A server power supply keeps a small 12 V, 1 A standby output alive whenever mains is present, and this flyback transformer feeds it from a 400 V rail, along with a 15 V winding for the controllers on the mains side. It solders into a 1.6 mm board with 1.5 mm holes: from the centre of its place, four at y -7.5, x -7.5, -2.5, 2.5 and 7.5 for the mains side, and two at y 7.5, x -2.5 and 2.5 for the output. At least 6.4 mm must separate the two sides. The board ends at x -10 and a ceiling lies 31 mm above it. Yearly need: 50,000.

About 15 W is a job for a small E core, so I order an EE16 in ferrite, wound for 12.5 V at 1.2 A. The half volt above 12 covers the diode on the way to the output.

Four pins on one side serve the main and auxiliary windings, and two on the other serve the output. The rows are 15 mm apart, and between their 1.2 mm leads 13.8 mm remain, over twice the separation asked for. The core sits between the rows and would shorten that path, so it is wrapped in tape, and the output winding uses triple-insulated wire.

The base is 17 x 18 mm and leaves 1.5 mm to the board's edge. The core stands upright and reaches 18 mm, well under the ceiling, so it takes little of the board's area.

CAD program (FreeCAD, mm):

```python
"""Standby transformer."""

import FreeCAD as App
import Part
from FreeCAD import Vector

LEAD = 1.2
LEAD_L = 3
STANDBY_PINS = [(5 * n, -7.5) for n in (-1.5, -0.5, 0.5, 1.5)] + [(-2.5, 7.5), (2.5, 7.5)]


def block(length, width, height):
    return Part.makeBox(length, width, height, Vector(-length / 2, -width / 2, 0))


def leads(pins, top=0.5, d=LEAD):
    return [Part.makeCylinder(d / 2, LEAD_L + top, Vector(x, y, -LEAD_L)) for x, y in pins]


transformer = block(17, 18, 2).multiFuse(
    [block(17, 6, 18), block(11, 13, 15)] + leads(STANDBY_PINS)
).removeSplitter()

result = transformer
Part.show(result)
```
